- Job: carry the top frame of a tracked robot above the side shelf of its hull.
- Datum: the rib's station line on the shelf, at mid-width.
- The shelf is flat steel plate. The underside of the top frame lies 334 mm above it.
- Width between the hull's inner face and the outer side frame: 267 mm.
- The top frame has two countersunk holes for M8 screws, 54 mm along the robot from the station line and 75 mm to each side of mid-width. The frame must come off again.
- Load from the tilting gear above: up to 15 kN down or 11 kN up.
- Battery leads of 10 mm pass through, between 50 and 250 mm above the shelf.
- Wet and sooty inside.
- 180 a year.

The rib has to be a wall and a screw seat at once, so I fold both from one 8 mm S235 blank: a 334 mm web and a 76 mm flange on top. Laser and press brake need no tool of their own. Foot and outer edge are welded; the flange is tapped M8, so the top frame unscrews from above.

The web has a 170 × 200 mm window for the leads, with 40 mm corners. The two legs beside it are 48 mm wide, and with their stiffening flats 15 kN puts only 11 MPa of plain compression in them.

Lift decides the thickness. The screws sit 46 mm from the web's inner face, so 11 kN bends the 266 mm wide flange with 506 N m, or 178 MPa against a yield of 235. At 6 mm it would be 330 MPa.

The same lift bends the legs, and the web alone would be too weak for it. The inner leg stands free of the side frame; its half, 5.5 kN at 50 mm from the middle of the web, makes 275 N m, which on a plain section of 48 × 8 mm would be 537 MPa. The top frame could ease that only by prying on its screws, and I don't count on it. So each leg has a 40 × 8 mm flat of the same steel welded on edge down its middle, under the flange and from there to the shelf, with its top corner clipped to clear the bend. That keeps the legs under 80 MPa, up or down. The flats stand 20 mm from the side frame, so the rib's outer edge is welded from the back of the web. The width leaves 1 mm for fitting. Paint follows welding.

The part in FreeCAD (millimetres):

```python
"""Sponson rib."""

from math import sqrt
import FreeCAD as App
import Part
from FreeCAD import Vector

SIDES = (-1, 1)  # left, right
FENDER_Z = 636
RIB_W = 266
RIB_T = 8
RIB_FLANGE = 76
RIB_SCREW = (54, 75)
LEG_Y = 109  # the middle of each leg beside the window
LEG_FLAT = (40, 8)  # welded on edge to each leg
LEG_CLIP = 12  # of the flat's top corner, to clear the bend
TOP_T = 12
DECK_Z = 985
DECK_T = 3
TOP_Z = DECK_Z - DECK_T - TOP_T


def folded(width, height, t, r):
    """The section of a folded sheet: a wall up the z axis and a flange along x at its top, and r is the inside radius."""
    outer = r + t
    cx, cz = outer, height - outer  # the middle of the bend
    k = sqrt(0.5)
    edges = [
        Part.makeLine(Vector(0, 0, 0), Vector(0, 0, cz)),
        Part.Arc(Vector(0, 0, cz), Vector(cx - outer * k, 0, cz + outer * k), Vector(cx, 0, height)).toShape(),
        Part.makeLine(Vector(cx, 0, height), Vector(width, 0, height)),
        Part.makeLine(Vector(width, 0, height), Vector(width, 0, height - t)),
        Part.makeLine(Vector(width, 0, height - t), Vector(cx, 0, height - t)),
        Part.Arc(Vector(cx, 0, height - t), Vector(cx - r * k, 0, cz + r * k), Vector(t, 0, cz)).toShape(),
        Part.makeLine(Vector(t, 0, cz), Vector(t, 0, 0)),
        Part.makeLine(Vector(t, 0, 0), Vector(0, 0, 0)),
    ]
    return Part.Face(Part.Wire(edges))


def pierce(shape, d, places, reach=10):
    """Holes through one wall, each along the z of its place."""
    return shape.cut([Part.makeCylinder(d / 2, 2 * reach, Vector(x, y, z - reach)) for x, y, z in places])


height = TOP_Z - FENDER_Z
section = folded(RIB_FLANGE, height, RIB_T, 10)
section.translate(Vector(0, -RIB_W / 2, 0))
rib = section.extrude(Vector(0, RIB_W, 0))

window = Part.makeBox(RIB_T, 170, 200, Vector(0, -170 / 2, 150 - 200 / 2))
window = window.makeFillet(40, [e for e in window.Edges if e.BoundBox.XLength > RIB_T / 2])
rib = rib.cut(window)

tip, top = RIB_T + LEG_FLAT[0], height - RIB_T
flats = []
for s in SIDES:  # the flats stiffen the legs against the lift at the screws
    y = s * LEG_Y - LEG_FLAT[1] / 2
    corners = [(RIB_T, 0), (tip, 0), (tip, top), (RIB_T + LEG_CLIP, top), (RIB_T, top - LEG_CLIP), (RIB_T, 0)]
    profile = Part.Face(Part.makePolygon([Vector(x, y, z) for x, z in corners]))
    flats.append(profile.extrude(Vector(0, LEG_FLAT[1], 0)))
rib = rib.multiFuse(flats).removeSplitter()

rib = pierce(rib, 8, [(RIB_SCREW[0], s * RIB_SCREW[1], height) for s in SIDES])

result = rib
Part.show(result)
```
